- Back half of a toy robot's hip block; holds both legs and the speaker. 60,000 a year.
- Datum: middle x = 0, joint with the front half y = 0 (+y back), floor z = 0. Millimetres.
- Front half: bosses end at y = 0; 5.4 at (±22, 171.5), 4.4 at (±12.3, 135.7).
- Torso: vee from (±15, 178.3) to (±39.5, 187.5). Its 5.4 bosses at (±26, 191) reach y = 3; recesses there are 11.4 wide, 2.1 deep.
- Hip pivots, axis z = 154.2: keys ±6.3 high reach y = 14.2; flanges at x = ±25.7 to 27.7.
- Thighs, beyond x = ±30.4: pegs 6.4 × 4.3, 10 above the axis, must stop at 14° under 98 N.
- Upright 7 mm rocker journal at x = y = 0, shoulder at z = 167.2.
- Speaker 27 × 6.5 at z = 151, facing back; clamp seats at x = ±17, y = 15.4.
- Leads pass up to the torso.

This half must locate the legs, stop their swing and let sound out. It is an ABS moulding with 2 mm walls that pulls straight off its parting plane.

- **Pivots:** windows in the side walls take the keys with 0.15 mm of play behind them. Below, each key has 0.19 mm at the parting plane, which the draft narrows to 0.07 mm at the deep end. Above, the peg's slot takes the wall away as far as y = 5.6; from there the play narrows from 0.14 to 0.07 mm. A rib at x = 23.9 to 25.4 keeps each flange close to the wall.
- **Swing stop:** the slot for each peg ends at y = 5.6, where the peg arrives at 14°. The 98 N bears on 2 × 4.3 mm of wall, 11 MPa on the projected area.
- **Rocker:** its journal turns in 7.2 mm half-bores, one in the top wall and one in a hanging web at z = 167.6.
- **Torso:** two 2 mm tabs with 5.6 mm holes slip over the torso's bosses, so its own screws tie the bodies together.
- **Speaker:** a low ring centres it behind five slots.

Where ribs and walls meet, inner corners have a 1 mm radius, which eases the stress there. The screw sleeves, the speaker's bosses and ring, and the tabs meet the walls in sharp corners. The four screws that join the halves enter from behind, in wells.

CAD program (build123d, mm):

```python
"""Pelvis back."""

import math
from collections import namedtuple
from functools import cache
from build123d import *

WALL = 2
DRAFT = 1
PIN_DRAFT = 0.5
COVE = WALL / 2  # the radius in which walls meet inside
KNEE_Z = 106
THIGH = 49
STRIDE = 10.5
HIP_Z = KNEE_Z + THIGH * math.cos(math.radians(STRIDE))
FRONT = Plane.XZ
FLAT = Plane.XY
FAR = 70
Screw = namedtuple("Screw", "d length head high pilot boss clear well sleeve floor")
LARGE = Screw(2.6, 8, 4.9, 2.16, 2.0, 5.4, 2.8, 5.5, 8.1, 2.0)
SMALL = Screw(2.2, 6.5, 4.2, 1.83, 1.7, 4.4, 2.4, 4.8, 7.2, 1.5)
SPIGOT, LEAD_IN = 1, 0.4  # each boss enters its sleeve so far, and sets the halves to each other; the chamfer at the mouth of a bore


def tan(degrees):
    return math.tan(math.radians(degrees))


def polar(radius, degrees, centre=(0, 0)):
    return centre[0] + radius * math.cos(math.radians(degrees)), centre[1] + radius * math.sin(math.radians(degrees))


def flipped(points):
    return [(-p[0], *p[1:]) for p in reversed(points)]


def both(points):
    """A symmetric outline or crest from its +x half."""
    return [*points, *flipped([p for p in points if p[0]])]


def oblong(u0, u1, v0, v1, r=0):
    return [(u0, v0, r), (u1, v0, r), (u1, v1, r), (u0, v1, r)]


def contour(outline, inset=0.0):
    """The closed wire of an outline, moved in by inset."""
    points = [Vector(p[0], p[1]) for p in outline]
    hand = math.copysign(1, sum(a.cross(b).Z for a, b in zip(points, points[1:] + points[:1])))
    corners = []
    for k, p in enumerate(points):
        a, b = (p - points[k - 1]).normalized(), (points[(k + 1) % len(points)] - p).normalized()
        p = p + Vector(-(a + b).Y, (a + b).X) * (hand * inset / (1 + a.dot(b)))
        if len(outline[k]) > 2 and outline[k][2]:
            r, half = max(outline[k][2] - inset * math.copysign(1, hand * a.cross(b).Z), 0.3), math.acos(a.dot(b)) / 2
            corners.append((p - a * r * math.tan(half), p + (b - a).normalized() * r * (1 / math.cos(half) - 1), p + b * r * math.tan(half)))
        else:
            corners.append((p,))
    edges = []
    for here, there in zip(corners, corners[1:] + corners[:1]):
        edges += [Edge.make_three_point_arc(*here)] if len(here) > 1 else []
        edges.append(Edge.make_line(here[-1], there[0]))
    return Wire(edges)


def pad(plane, side, outline, high, base=0.0, wall=0.0, draft=DRAFT, bevel=0.0, inset=0.0):
    """An outline raised from base to high on that side, leaning in by draft. With wall: the room inside it, open at the base."""
    levels = [(base - bool(wall), 0), (high - wall, 0)]
    if bevel:
        cut = max(bevel - 0.6 * wall, 0.3)
        levels[1:] = [(high - wall - cut, 0), (high - wall, cut)]
    wires = [plane.offset(side * h) * contour(outline, inset + wall + more + (h - base) * tan(draft)) for h, more in levels]
    if not draft and not bevel:
        return Solid.extrude(Face(wires[0]), plane.z_dir * side * (levels[1][0] - levels[0][0]))
    return Solid.make_loft(wires, ruled=True)


def coved(room, radius=COVE):
    """A room that is drawn smaller by radius, grown back with all its edges round, so that the walls about it meet in that radius."""
    return Part() + [solid.offset_3d(None, radius).fix() for solid in room.solids()]


def pin(plane, at, start, end, d, draft=0.0):
    """A round pin or hole from one height to another; d holds at start, and it widens by draft."""
    foot = Plane(plane.from_local_coords((at[0], at[1], start)), x_dir=plane.x_dir, z_dir=plane.z_dir * math.copysign(1, end - start))
    long = abs(end - start)
    return Solid.make_cone(d / 2, d / 2 + long * tan(draft), long, foot) if draft else Solid.make_cylinder(d / 2, long, foot)


def lead_in(plane, at, mouth, out, d, deep=LEAD_IN):
    """The chamfer of a bore whose mouth lies at that height and opens toward out, 1 or -1."""
    return pin(plane, at, mouth - out * (deep + 0.1), mouth + out * 0.1, d - 0.2, 45)


def flat_rib(plane, side, outline, tip=0.0, more=0.0):
    """A rib of flat faces. more: grown all round, to be taken from a room that is then coved."""
    grown = pad(plane, side, [p[:2] for p in outline], FAR, tip - more, draft=-PIN_DRAFT, inset=-more * tan(45 - PIN_DRAFT / 2))
    return Solid(Shell([Face(Wire.make_polygon([edge @ 0 for edge in face.outer_wire().order_edges()])) for face in grown.faces()])).fix()


@cache
def facet_planes(crest, base):
    """The facets of the convex body over a crest: normal and distance. Upright ones lean in from the base by the draft."""
    points = {(u, v, h) for u, v, high in crest for h in (high, base)}
    with BuildPart() as hull:
        ConvexPolyhedron(sorted(points), align=Align.NONE)
    planes = []
    for face in hull.part.faces():
        n, p = face.normal_at(), min(face.vertices(), key=lambda v: v.Z).center()
        if -0.5 < n.Z < math.sin(math.radians(DRAFT)):
            n = (Vector(n.X, n.Y).normalized() + Vector(0, 0, tan(DRAFT))).normalized()
        if not any((n - m).length < 1e-5 for m, _ in planes):
            planes.append((n, n.dot(p)))
    return planes


def faceted(plane, side, crest, wall=0.0, base=0.0):
    """Angular armour: the convex body over a crest. With wall: the room inside it, open at the base."""
    planes = [(n, d + bool(wall) if n.Z < -0.5 else d - wall) for n, d in facet_planes(tuple(crest), base)]
    faces = []
    for n, d in planes:
        ring = [Plane(n * d, z_dir=n).from_local_coords(corner[:2]) for corner in oblong(-900, 900, -900, 900)]
        for m, e in planes:
            over, kept = [p.dot(m) - e for p in ring], []
            for k, p in enumerate(ring):
                if over[k] * over[k - 1] < 0 and min(abs(over[k]), abs(over[k - 1])) > 1e-7:
                    kept.append(p + (ring[k - 1] - p) * (over[k] / (over[k] - over[k - 1])))
                if over[k] < 1e-7:
                    kept.append(p)
            ring = kept
        if len(ring) > 2:
            faces.append(Face(Wire.make_polygon([plane.from_local_coords((p.X, p.Y, side * p.Z)) for p in ring])))
    return Solid(Shell(faces)).fix()


def prisms(plane, side, marks):
    """Upright prisms over outlines, or over circles given as (across, up, diameter)."""
    return [pin(plane, m, 0, side * FAR, m[2]) if isinstance(m, tuple) else pad(plane, side, m, FAR, draft=0) for m in marks]


def raised(plane, side, marks, proud):
    """Relief: the marks, as far as they lie within the enlarged body proud."""
    return [s for p in prisms(plane, side, marks) for s in (p & proud).solids()]


def sunk(plane, side, marks, floor):
    """Panel lines and recesses: the marks, down to the reduced body floor."""
    return [s for p in prisms(plane, side, marks) for s in (p - floor).solids()]


def depth_under(room, plane, side, at, radius=1.0):
    """How high the room reaches over a small circle."""
    rays = [Axis(plane.from_local_coords(polar(radius, a, at[:2])), plane.z_dir * side) for a in (10, 130, 250)]
    return min(max((p - ray.position).dot(ray.direction) for p, _ in room.find_intersection_points(ray)) for ray in rays)


def posts(plane, side, fixings, end=FAR):
    return [pin(plane, f, f[2] + SPIGOT * (side < 0), side * end, f[3].boss if side > 0 else f[3].sleeve, PIN_DRAFT) for f in fixings]


def post_tips(plane, side, fixings):
    """What of the posts stands over the parting."""
    return posts(plane, side, [f for f in fixings if side * (f[2] + SPIGOT * (side < 0)) < 0], 0)


def wells(plane, fixings):
    return [pin(plane, f, f[2] - f[3].floor, -FAR, f[3].well, PIN_DRAFT) for f in fixings]


def pilots(plane, side, fixings, room):
    """Pilot holes, cored down to the wall."""
    return [pin(plane, f, f[2] - side * 0.5, side * min(depth_under(room, plane, side, f), side * f[2] + 9 * f[3].pilot), f[3].pilot + 0.06, -PIN_DRAFT) for f in fixings]


def screw_holes(plane, side, fixings, room):
    if side > 0:
        return pilots(plane, side, fixings, room)
    return [*wells(plane, fixings), *(pin(plane, f, f[2], f[2] - 4, f[3].clear) for f in fixings), *(pin(plane, f, f[2], f[2] + 2, f[3].boss + 0.2) for f in fixings),
            *(lead_in(plane, f, f[2] + SPIGOT, 1, f[3].boss + 0.2) for f in fixings)]


WAIST = [(15, 178.3), (39.5, 187.5)]  # the vee on which torso and pelvis meet
TORSO_SCREWS = [(s * x, z, meet, LARGE) for s in (1, -1) for x, z, meet in ((37, 261.5, 0), (45.5, 221.5, 0), (26, 191, -3))]
TAB_X, TAB_WIDTH, LEAD_WAY = 26, 11, (7.2, 13, 10.5)  # the ways for the leads through the waist: from x, to x, depth


def pair(crest):
    return crest, flipped(crest)


def cups(fixings):
    """Pockets for the bosses of a trim that is screwed on from inside."""
    return [pin(FRONT, f, f[2], FAR, f[3].boss + 0.3, PIN_DRAFT) for f in fixings]


def cup_walls(fixings):
    return [pin(FRONT, f, f[2] - f[3].floor, FAR, f[3].sleeve, PIN_DRAFT) for f in fixings]


def lead_ways(side, hands):
    inner, outer, depth = LEAD_WAY
    return [pad(FRONT, side, oblong(s * inner, s * outer, WAIST[0][1] - 3.3, WAIST[0][1] + 3.7), depth, -1, draft=3) for s in hands]


BELT_Z, HIP_WALL_X, BEZEL_BACK, PELVIS_BACK = 172.3, 30, 31, 26
BELT_RIM = [(39.5, BELT_Z, 0), (39.5, 190, 0)]
BELT = {1: both([*BELT_RIM, (39, BELT_Z, 18), (39, 190, 13), (29, BELT_Z, 26.5), (33, 190, 23), (17, BELT_Z, 30.3), (17, 190, 30.3)]),
        -1: both([*BELT_RIM, (39, BELT_Z, 14), (39, 190, 14), (28, BELT_Z, 24), (28, 190, 24)])}
HIPS_RIM = [(HIP_WALL_X, 181, 0), (HIP_WALL_X, 143, 0), (28, 140.5, 0)]
HIPS = {1: both([*HIPS_RIM, (HIP_WALL_X, 181, 21), (HIP_WALL_X, 150, 22), (21, 181, 27.5), (21, 148.5, 27.5), (27.5, 141, 14)]),
        -1: both([*HIPS_RIM, (HIP_WALL_X, 181, 18), (HIP_WALL_X, 148, 18), (22, 181, 23), (22, 147, 23), (27.5, 141, 13)])}
CROTCH_RIM = [(21.5, 183, 0), (21.5, 141, 0), (19.3, 129, 0), (5, 127.8, 0)]
CROTCH = {1: both([*CROTCH_RIM, (20, 183, 29), (20, 147, 29), (6, 183, 30.5), (6, 146.5, 30.5), (18.6, 129.7, 16), (5, 128.5, 17.5)]),
          -1: both([*CROTCH_RIM, (19, 183, PELVIS_BACK), (19, 136, PELVIS_BACK), (18.6, 129.7, 16), (5, 128.5, 18)])}
GUSSET = both([(29, 173.5, 26.5), (17, 173.5, 30.6), (15, 165, 30.3), (19, 166, 29)])
BELT_PANEL = [(33.6, 183.6), (33, 178.8), (23.4, 175), (18.6, 177.6), (19, 178.2)]
BEZEL_SCREWS = [(s * 13, 172, BEZEL_BACK - 2, SMALL) for s in (1, -1)]
PELVIS_SCREWS = [(s * x, z, 0, screw) for s in (1, -1) for x, z, screw in ((22, 171.5, LARGE), (12.3, 135.7, SMALL))]
WAIST_LAMP = (0, 146.5, 21, LARGE)
SPEAKER_Z, SPEAKER_D, SPEAKER_HIGH = 151, 27, 6.5
FOAM_GAP = 2.1
SPEAKER_SCREWS = [(s * 17, SPEAKER_Z, -(PELVIS_BACK - WALL - SPEAKER_HIGH - FOAM_GAP), SMALL) for s in (1, -1)]
PIVOT_RIB_X = 23.9
KEY_Y, KEY_HALF = (-12, 14.2), 6.3  # the pivot's key, which fills a window in the pelvis
TAIL_X, TAIL_Y, TAIL_HALF = 6.3, (3.1, 6.7), 2  # its tail, which rests in a rib near the middle
PEG_R, PEG_WIDE, PEG_HIGH, HIP_RANGE = 10, 6.4, 4.3, 14  # the peg by which a thigh works the rocker
ROCKER_D, ROCKER_Z, ROCKER_RIB_Z = 7, HIP_Z + 7.9, 167.6


def waist_vee(side, lower=0.0):
    """The room that the torso takes out of the belt."""
    (x0, z0), (x1, z1) = WAIST
    return pad(FRONT, side, both([(x0, z0), (2 * x1 - x0, 2 * z1 - z0), (2 * x1 - x0, 210)]), FAR, -2, draft=-PIN_DRAFT, inset=-0.1 - lower)


def pelvis_body(side, wall=0.0):
    return (Part() + [faceted(FRONT, side, crest[side], wall) for crest in (BELT, HIPS, CROTCH)]) - waist_vee(side, wall)


@cache
def pelvis_skin(side):
    with BuildPart() as skin:
        add(pelvis_body(side))
        if side > 0:
            add([faceted(FRONT, 1, GUSSET, base=20), pad(FRONT, 1, both([(13.5, 177.3), (17.3, 172.2), (7, 145.3)]), BEZEL_BACK, 25, draft=0)])
            add(sunk(FRONT, 1, pair(BELT_PANEL), faceted(FRONT, 1, BELT[1], 0.8)), mode=Mode.SUBTRACT)
            add(sunk(FRONT, 1, [(s * 24.6, 154, 4.2) for s in (1, -1)], faceted(FRONT, 1, HIPS[1], 0.7)), mode=Mode.SUBTRACT)
            add(raised(FRONT, 1, [(s * 24.6, 154, 2) for s in (1, -1)], faceted(FRONT, 1, HIPS[1], 0.1)))
            lines = [oblong(s * x, s * (x + 1), 148, top) for s in (1, -1) for x, top in ((13.5, 157), (16.5, 163))]
            slots = [[(s * 10.3, 145), (s * 15, 145), (s * 14, 138), (s * 9.5, 138)] for s in (1, -1)] + [oblong(-4.5, 4.5, z, z + 1.6) for z in (132.5, 136, 139.5)]
            add(sunk(FRONT, 1, lines + slots, faceted(FRONT, 1, CROTCH[1], 0.6)), mode=Mode.SUBTRACT)
            add(cups(BEZEL_SCREWS), mode=Mode.SUBTRACT)
        else:
            for x in (TAB_X, -TAB_X):  # tabs that the torso's lowest screws hold
                add(pad(FRONT, -1, [(x - TAB_WIDTH / 2, 179.5), (x + TAB_WIDTH / 2, 179.5), (x + TAB_WIDTH / 2, 196, 4), (x - TAB_WIDTH / 2, 196, 4)], WALL, draft=0))
    return skin.part


side = -1

swing = polar(PEG_R, 90 - HIP_RANGE)[0] + polar((PEG_WIDE - PEG_HIGH) / 2, HIP_RANGE)[0] + PEG_HIGH / 2
hanger = both([(5.3, ROCKER_RIB_Z), (6.3, ROCKER_RIB_Z + 1), (6.3, 177), (4.9, 177), (4.9, ROCKER_RIB_Z + 2)])  # the rocker's lower bearing
ribs = [(hanger, 0), *((oblong(s * PIVOT_RIB_X, s * (PIVOT_RIB_X + 1.5), 141, HIP_Z + KEY_HALF), TAIL_Y[1] + 1) for s in (1, -1))]
ribs += [(oblong(s * TAIL_X, s * (TAIL_X + 2.1), 128, ROCKER_Z - 0.1), 0) for s in (1, -1) if side > 0]
plain = pelvis_body(side, WALL)
with BuildPart() as room:
    add(coved(pelvis_body(side, WALL + COVE) - [flat_rib(FRONT, side, outline, tip, COVE) for outline, tip in ribs]))
    add(posts(FRONT, side, PELVIS_SCREWS), mode=Mode.SUBTRACT)
    if side > 0:
        add([*cup_walls(BEZEL_SCREWS), *posts(FRONT, 1, [WAIST_LAMP])], mode=Mode.SUBTRACT)
    else:
        seat = pin(FRONT, (0, SPEAKER_Z), -21.5, -FAR, SPEAKER_D + 2.8) - pin(FRONT, (0, SPEAKER_Z), -20, -FAR, SPEAKER_D + 0.3)
        add([seat, *(pin(FRONT, f, f[2], -FAR, f[3].boss, PIN_DRAFT) for f in SPEAKER_SCREWS)], mode=Mode.SUBTRACT)
with BuildPart() as part:
    add(pelvis_skin(side))
    add(room.part, mode=Mode.SUBTRACT)
    add(post_tips(FRONT, side, PELVIS_SCREWS))
    add([*screw_holes(FRONT, side, PELVIS_SCREWS, plain), pin(FLAT, (0, 0), 165, 180, ROCKER_D + 0.2)], mode=Mode.SUBTRACT)
    for s in (1, -1):
        add(pad(FRONT, side, oblong(s * 27, s * 32, HIP_Z - KEY_HALF - 0.2, HIP_Z + KEY_HALF + 0.2), abs(KEY_Y[side < 0]) + 0.15, -1, draft=PIN_DRAFT), mode=Mode.SUBTRACT)
        add(pad(FRONT, side, oblong(s * 27, s * 32, HIP_Z, HIP_Z + PEG_R + PEG_HIGH / 2 + 0.5), swing, -1, draft=PIN_DRAFT), mode=Mode.SUBTRACT)
    add(lead_ways(side, (-1,) if side > 0 else (1, -1)), mode=Mode.SUBTRACT)
    if side > 0:
        add([pad(FRONT, 1, oblong(s * (TAIL_X - 0.7), s * (TAIL_X + 3), HIP_Z - TAIL_HALF - 0.15, HIP_Z + TAIL_HALF + 0.15), TAIL_Y[1] + 0.15, -1, draft=PIN_DRAFT) for s in (1, -1)], mode=Mode.SUBTRACT)
        add([pad(FRONT, 1, both([(7, 165), (2.5, 152)]), 35, 24, draft=0), *(pin(FRONT, f, f[2] - 3, f[2] + 1, f[3].clear) for f in BEZEL_SCREWS)], mode=Mode.SUBTRACT)
        add(pilots(FRONT, 1, [WAIST_LAMP], pelvis_body(1, WALL - 0.8)), mode=Mode.SUBTRACT)  # into the wall, to clear the screw's tip
    else:
        add([pad(FRONT, -1, oblong(-w, w, SPEAKER_Z + z - 0.8, SPEAKER_Z + z + 0.8, 0.7), 30, 22, draft=0) for z, w in ((-8, 6), (-4, 9), (0, 10), (4, 9), (8, 6))], mode=Mode.SUBTRACT)
        add([pin(FRONT, f, f[2] + 1, f[2] - 6.5, f[3].pilot) for f in SPEAKER_SCREWS], mode=Mode.SUBTRACT)
        add([pin(FRONT, f, 1, -5, f[3].boss + 0.2) for f in TORSO_SCREWS if abs(f[0]) == TAB_X], mode=Mode.SUBTRACT)

result = part.part
```
